- Decorative strip on top of a carrying handle; it also keeps a push button from falling out.
- Sits in a bed with round ends, 160.8 x 20.8 mm and 1.6 deep. Datum: the bed's centre, x lengthwise.
- The bed's floor is 2 mm thick. It has a round hole of 3.15 at x = 18, and slots of 4.15 x 3.15, long in x, at x = -70, -18 and 44. There is 4 mm free below.
- Button: 15 mm at x = 68.3, pressed with about 5 N. Its 16.4 mm flange lies under the strip, in a 16.9 mm hole through the bed's floor.
- The handle is PC-ABS and may differ from the strip in length.
- Touched by wet hands, in sun, 5 to 40 °C. It must look like grey metal.
- Needed: 50,000 a year.

The strip is seen more than it is loaded, so surface decides. ABS moulds cleanly and takes paint well; a metallic grey coat of 25 µm gives the look. The pegs are masked to keep their fit.

The plate is 160 x 20.5 x 1.6 mm, flush with the handle. That leaves 0.4 mm at each end for the difference in length and 0.15 mm at each side for an even joint. Four 3 mm pegs reach 2.8 mm down, through the 2 mm floor. The one in the round hole sets the position, and the others can slide in their slots. Their tips have 0.4 mm chamfers to find the holes. Solid pegs would be nearly twice as thick as the plate, and each would leave a sink mark in the painted face. So each peg has a 1.4 mm hole from its tip, 2.8 mm deep; that leaves a wall of 0.8 mm, half the plate's thickness. Adhesive holds the strip down.

The button's hole is 15.4 mm: 0.2 mm clear all round, yet smaller than the flange, so the button stays in. Beside the hole 2.5 mm of strip remains.

The model, in OpenSCAD:

```openscad
// Handle trim. x and y start at the bed's centre; the bed's floor is at z = 88.4, and the pegs point down.

$fn = 96;
eps = 0.01;

THIN = 1.6;
HANDLE_Z = 90;
TRIM = [160, 20.5];
TRIM_PEGS = [for (x = [-70, -18, 18, 44]) [x, 0]];
PEG_D = 3;
DECK = HANDLE_Z - THIN;
BUTTON_X = 68.3;
BUTTON_D = 15;

PEG_H = 2.8;
PEG_CORE_D = 1.4;
TRIM_CHAMFER = 0.2;
PEG_CHAMFER = 0.4;


// A stadium-shaped plate with a chamfer around its top.
module plate(size, h, c) {
    r = size[1] / 2;
    hull()
        for (side = [-1, 1])
            translate([side * (size[0] / 2 - r), 0, 0]) {
                cylinder(r = r, h = h - c);
                translate([0, 0, h - c])
                    cylinder(r1 = r, r2 = r - c, h = c);
            }
}

// A peg that stands on its chamfered tip.
module peg(d, h, c) {
    rotate_extrude()
        polygon([[0, 0], [d / 2 - c, 0], [d / 2, c], [d / 2, h], [0, h]]);
}


difference() {
    union() {
        translate([0, 0, DECK])
            plate(TRIM, THIN, TRIM_CHAMFER);
        for (p = TRIM_PEGS)
            translate([p[0], p[1], DECK - PEG_H])
                peg(PEG_D, PEG_H + THIN / 2, PEG_CHAMFER);
    }

    // cored, so that the pegs leave no sink marks in the painted face
    for (p = TRIM_PEGS)
        translate([p[0], p[1], DECK - PEG_H - eps])
            cylinder(d = PEG_CORE_D, h = PEG_H + eps);

    translate([BUTTON_X, 0, DECK - eps])
        cylinder(d = BUTTON_D + 0.4, h = THIN + 2 * eps);
}
```
